Air and signals for a robot's gripper end beside the wrist, and something has to hold their outlets there: two bulkhead elbows for 10 mm hose and one round socket, each with an M16 thread and a nut 20 mm across flats. The wrist offers an upright face with two M6 threads, one 20 mm above the other. The hoses leave downward and swing as the gripper turns, so they also need tying at several heights below the outlets. Reckon with 30 N of tug on each outlet, and 30 N sideways on the ties. The place is dusty and gets knocked about. One is fitted to each of 150 robots a year.

One flat blank and one bend do the job, so it is laser-cut from 3 mm mild steel, folded on the brake and painted black; no tooling is needed.

The upright part is 84 wide and screws to the wrist. Its top is bent out into a level shelf that reaches 106 mm from the mounting face, with three 16.5 mm holes. They are at least 29 mm apart, so the nuts, 23 across their corners, can be turned. Three lines at 30 N on the shelf bend the fold with about 44 MPa. The shelf's two outer corners are rounded to a radius of 10 mm in the blank: square ones, so far out from the wrist, could cut whoever works there.

At one edge the upright runs on downward as a post 20 wide, to 120 mm below the middle of the screws. Three pairs of round notches keep the hose ties from sliding. They leave 13 mm of width, and a sideways tug of 30 N at the lowest tie gives about 120 MPa at the top pair, half of yield.

The model, in build123d:

```python
"""Service bracket. The origin is on the mounting face, midway between the screws; y is up, and z points away from the wrist."""

import math
from typing import NamedTuple
from build123d import *

class Hub(NamedTuple):
    """A circle that an outline wraps."""
    x: float
    z: float
    r: float


CLEAR = {3: 3.4, 4: 4.5, 5: 5.5, 6: 6.6, 8: 9, 10: 11, 12: 13.5, 16: 17.5}
AIR_BULKHEAD = 16
BRACKET_SCREWS = ((0, 10), (0, -10))
BRACKET_SHEET, BRACKET_FRONT, BRACKET_BACK, BRACKET_TOP, BRACKET_FOOT, BRACKET_SHELF = 3, 70, -14, 30, -28, 106  # x toward the front
BRACKET_POST, BRACKET_NOTCHES, AIR_OUTLETS = (20, -120), (-31, -70, -109), ((40, 42), (40, 80))
TOOL_SOCKET = (18, 61)  # on the shelf, for the gripper's valves and sensors


def outline(points):
    """A closed outline, counter-clockwise. (x, y) is a sharp corner, (x, y, r) a rounded one."""
    radii = [p.r if isinstance(p, Hub) else 0 for p in points]
    runs = []
    for k, point in enumerate(points):
        n = (k + 1) % len(points)
        a, b = Vector(*point[:2]), Vector(*points[n][:2])
        way = (b - a).normalized().rotate(Axis.Z, math.degrees(math.asin((radii[k] - radii[n]) / (b - a).length)))
        out = Vector(way.Y, -way.X)
        runs.append([a + out * radii[k], b + out * radii[n], way])
    arcs = []
    for k, point in enumerate(points):
        before, after = runs[k - 1], runs[k]
        if len(point) == 3:
            if not radii[k]:
                trim = point[2] * math.tan(math.radians(before[2].get_angle(after[2])) / 2)
                before[1], after[0] = before[1] - before[2] * trim, after[0] + after[2] * trim
            arcs.append(Edge.make_tangent_arc(before[1], before[2], after[0]))
    face = Face(Wire([*(Edge.make_line(a, b) for a, b, _ in runs), *arcs]))
    return face if face.normal_at().Z > 0 else -face


def prism(face, plane, length):
    with BuildPart() as body:
        extrude(plane * face, length, dir=plane.z_dir)
    return body.part


BRACKET_BEND = BRACKET_TOP - 2 * BRACKET_SHEET  # where the bend begins; its inside radius is one thickness


def bracket_web(top):
    """The upright part of the service bracket, with its notched post for the hose ties."""
    width, tip = BRACKET_POST
    with BuildSketch() as web:
        add(outline([(BRACKET_BACK, BRACKET_FOOT, 4), (BRACKET_FRONT - width, BRACKET_FOOT, 3), (BRACKET_FRONT - width, tip, 4), (BRACKET_FRONT, tip, 4), (BRACKET_FRONT, top), (BRACKET_BACK, top)]))
        with Locations(*[(x, y - 6) for y in BRACKET_NOTCHES for x in (BRACKET_FRONT - width, BRACKET_FRONT)]):
            Circle(3.5, mode=Mode.SUBTRACT)
        with Locations(*BRACKET_SCREWS):
            Circle(CLEAR[6] / 2, mode=Mode.SUBTRACT)
    return web.sketch


t = BRACKET_SHEET
shelf = ((BRACKET_BEND, 0), (BRACKET_TOP, 0, 2 * t - 0.01), (BRACKET_TOP, BRACKET_SHELF), (BRACKET_TOP - t, BRACKET_SHELF), (BRACKET_TOP - t, t, t - 0.01), (BRACKET_BEND, t))
with BuildPart() as bracket:
    extrude(bracket_web(BRACKET_BEND), t, dir=(0, 0, 1))
    add(prism(outline(shelf), Plane.YZ.offset(BRACKET_BACK), BRACKET_FRONT - BRACKET_BACK))
    fillet(bracket.edges().filter_by(Axis.Y).group_by(Axis.Z)[-1], 10)  # the shelf's outer corners, so that they don't cut anyone
    with Locations(*[Location((x, BRACKET_TOP, z), (90, 0, 0)) for x, z in (*AIR_OUTLETS, TOOL_SOCKET)]):
        Cylinder(AIR_BULKHEAD / 2 + 0.25, 4 * t, mode=Mode.SUBTRACT)

result = bracket.part
```
